We need the scraping edge for a blade that pushes leftover feed toward a fence. The blade is steel, its lower edge 70 mm above the floor, and each strip gets a flat face 725 mm long. Three M8 studs stand on it at 300 mm pitch, 105 mm above the floor, each with a collar 10 mm across and 3.5 mm high. A clamp bar, 40 mm high and centred on the studs, presses the strip on.

The strip moves at 0.24 m/s over wet concrete with slab joints up to 5 mm high. New, it should clear those joints but leave no more than 15 mm of feed. The farmer must be able to take up at least 15 mm of wear. Barn air, manure, −15 to 40 °C. Four per machine, 160 a year.

The edge has to give at a raised joint and survive manure, so it is natural rubber, 10 mm thick. At 160 equal pieces a year a simple steel-rule die pays, and it cuts outline and slots in one stroke.

The strip is 700 × 140 mm. New, it hangs from 150 down to 10 mm above the floor, which clears the joints. The 60 mm below the blade is free to bend.

Three upright slots, 11 mm wide, pass the 10 mm collars and let the strip down by 20 mm. The collars are lower than the rubber is thick, so the nuts squeeze the rubber and not the collars. Fully lowered, the top edge is still 25 mm above the studs and stays under the whole clamp bar, which reaches up 20.

The part in CadQuery (millimetres):

```python
"""Wear strip, as set when new: y points up, and the origin is at the middle stud on the blade's face, 105 above the floor."""

import cadquery as cq

WEAR_L, WEAR_H, WEAR_T, WEAR_LOW, WEAR_BOLT_Z, WEAR_HOLES = 700, 140, 10, 10, 105, (-300, 0, 300)
WEAR_SETTING = 20
CLEAR = {3: 3.4, 4: 4.5, 5: 5.5, 6: 6.6, 8: 9, 10: 11, 12: 13.5, 16: 17.5, 20: 21}

part = (
    cq.Workplane("XY")
    .center(0, WEAR_LOW + WEAR_H / 2 - WEAR_BOLT_Z)
    .rect(WEAR_L, WEAR_H)
    .extrude(WEAR_T)
    .edges("|Z")
    .fillet(3)
)

slots = (
    cq.Workplane("XY")
    .pushPoints([(x, WEAR_SETTING / 2) for x in WEAR_HOLES])
    .slot2D(WEAR_SETTING + CLEAR[10], CLEAR[10], 90)
    .extrude(WEAR_T)
)

result = part.cut(slots)
```
